Three arms on the breaker's main shaft serve the opening spring, the oil damper and the trip latch. Each has two parallel cheeks, 12.6 mm apart, on a steel hub. Design one cheek that serves in all six places.

From the shaft's axis: the hub's seat is 39.8 mm across, and a 10 mm pin joins the two cheeks at a radius of 56 mm. On the damper and latch arms this pin carries a 26 mm roller between the cheeks. The damper's head, 15 mm across, presses on that roller. In the open position a fixed flat block lies 11 mm from the pin's centre, and the damper arm's cheeks come to rest against it.

The damper sets the worst load. At its full rating of 41 J over 12.5 mm it pushes with 3.3 kN on average, shared by two cheeks. The shaft swings through 34.5 degrees, 10,000 times. With six per breaker, we need 9,000 a year.

At 9,000 a year a die pays, so the cheek is flat and is pierced and blanked from 6 mm S355, which also welds well to the hub. It is the same from both sides, so one blank makes left and right cheeks for all three arms.

A ring of 54 mm surrounds the 40 mm hole for the hub, and straight flanks run from it to an eye of 22 mm. The eye's 11 mm radius does two jobs. It meets the stop block in the open position, and it stays 2 mm inside the roller. The damper's head is wider than the gap between the cheeks, and would otherwise strike them instead of the roller.

Each cheek takes 1.65 kN. Just outside the hub the plate is 44 mm high: 1,650 × 36 / (6 × 44.4² / 6) = 30 MPa. That is low, which suits a part loaded by blows.

Welding shifts the eyes slightly, so the pin's holes are reamed in line through both cheeks afterwards, and the arm is then zinc plated. Pierced at their finished 10 mm, these holes would leave the reamer nothing to cut. The die therefore pierces them at 9 mm, which leaves 0.5 mm all round; once the arm is welded, a core drill and the reamer open them to 10 mm.

The part in build123d (millimetres):

```python
"""Arm cheek."""

import math
from build123d import *

def polar(centre, radius, angle):
    return (centre[0] + radius * math.cos(math.radians(angle)), centre[1] + radius * math.sin(math.radians(angle)))


def heading(a, b):
    return math.degrees(math.atan2(b[1] - a[1], b[0] - a[0])) % 360


O = (0, 0)
CHEEK_T = 6
PIN_D = 10
REAMING = 1  # the pin's hole is pierced smaller by this, and opened to size in the welded arm
EYE_R = 11
HUB_D = 40
ARM_R = 56


def outline(points):
    """A closed outline through (u, v) or (u, v, corner radius); ("arc", (u, v)) bows the side that it stands in."""
    corners = []
    for k, point in enumerate(points):
        if point[0] == "arc":
            corners[-1][3] = Vector(*point[1])
            continue
        here = Vector(*point[:2])
        if len(point) < 3 or not point[2]:
            corners.append([here, None, here, None])
            continue
        a, b = [(Vector(*p[:2]) - here).normalized() for p in (points[k - 1], points[(k + 1) % len(points)])]
        half = math.acos(a.dot(b)) / 2
        leg = point[2] / math.tan(half)
        corners.append([here + a * leg, here + (a + b).normalized() * point[2] * (1 / math.sin(half) - 1), here + b * leg, None])
    with BuildSketch(mode=Mode.PRIVATE) as sketch:
        with BuildLine():
            for (start, middle, end, bow), following in zip(corners, corners[1:] + corners[:1]):
                if middle is not None:
                    ThreePointArc(start, middle, end)
                if bow is not None:
                    ThreePointArc(end, bow, following[0])
                elif (following[0] - end).length > 1e-6:
                    Line(end, following[0])
        make_face()
    return sketch.sketch


def lever(eyes):
    """A plate round eyes (centre, outside radius, bore), listed anticlockwise."""
    normals = [heading(a[0], b[0]) - math.degrees(math.acos((a[1] - b[1]) / math.dist(a[0], b[0]))) for a, b in zip(eyes, eyes[1:] + eyes[:1])]
    points = []
    for (centre, radius, _), start, end in zip(eyes, normals[-1:] + normals, normals):
        points += [polar(centre, radius, start), ("arc", polar(centre, radius, start + (end - start) % 360 / 2)), polar(centre, radius, end)]
    with BuildSketch(mode=Mode.PRIVATE) as sketch:
        add(outline(points))
        add(circles([(centre, bore) for centre, _, bore in eyes if bore]), mode=Mode.SUBTRACT)
    return sketch.sketch


def circles(holes):
    """Circles from (centre, diameter)."""
    with BuildSketch(mode=Mode.PRIVATE) as sketch:
        for centre, diameter in holes:
            with Locations(centre):
                Circle(diameter / 2)
    return sketch.sketch


def at_x(x):
    """The (y, z) plane at x; it extrudes to the right."""
    return Plane.YZ.offset(x)


eyes = [(O, 27, HUB_D), ((ARM_R, 0), EYE_R, PIN_D - REAMING)]
thick = CHEEK_T

with BuildPart() as plate:
    extrude(at_x(0) * lever(eyes), thick / 2, both=True)

result = plate.part
```
